The air distributor on the back of each training glove needs a printed face with the brand's name. It goes on a flat white ABS lid of 58.5 × 26.5 mm, whose corners are rounded by 7.75 mm at the rear and 1.25 mm in front; the lid's middle is the datum. A rim round the lid stands 0.4 mm above it, and sleeves and straps rub across. Some of the lid should stay visible as an even white border. The same piece must fit left and right gloves, 100,000 in all each year.

A printed film costs less than printing on moulded lids, and a new print needs no new tool. Self-adhesive PET resists rubbing and skin grease, and a steel-rule die cuts it to shape.

The film is 0.25 mm thick. It therefore lies below the 0.4 mm rim, which keeps sleeves from lifting its edge. At 55 × 23 mm it leaves a 1.75 mm border of the lid showing on every side. The rear corners have a 6 mm radius, which keeps the border close to even round the bends; the front corners have 0.6 mm. The outline is symmetrical from left to right, so one cut serves both gloves.

The model, in FreeCAD:

```python
"""Label."""

import FreeCAD as App
import Part
from FreeCAD import Vector

MANIFOLD_W = 61
MANIFOLD_L = 29
MANIFOLD_R = 9
MANIFOLD_FRONT_R = 2.5
LABEL_INSET, LABEL_T = 3, 0.25


def manifold_plate(thickness, inset=0.0):
    w = MANIFOLD_W - 2 * inset
    l = MANIFOLD_L - 2 * inset
    plate = Part.makeBox(w, l, thickness, Vector(-w / 2, -l / 2, 0))

    def upright_edges(side):
        return [e for e in plate.Edges
                if abs(e.CenterOfMass.z - thickness / 2) < 1e-4
                and e.CenterOfMass.y * side > 0]

    plate = plate.makeFillet(MANIFOLD_R - inset, upright_edges(-1))
    plate = plate.makeFillet(max(MANIFOLD_FRONT_R - inset, 0.6), upright_edges(1))
    return plate


label = manifold_plate(LABEL_T, LABEL_INSET)

result = label
Part.show(result)
```
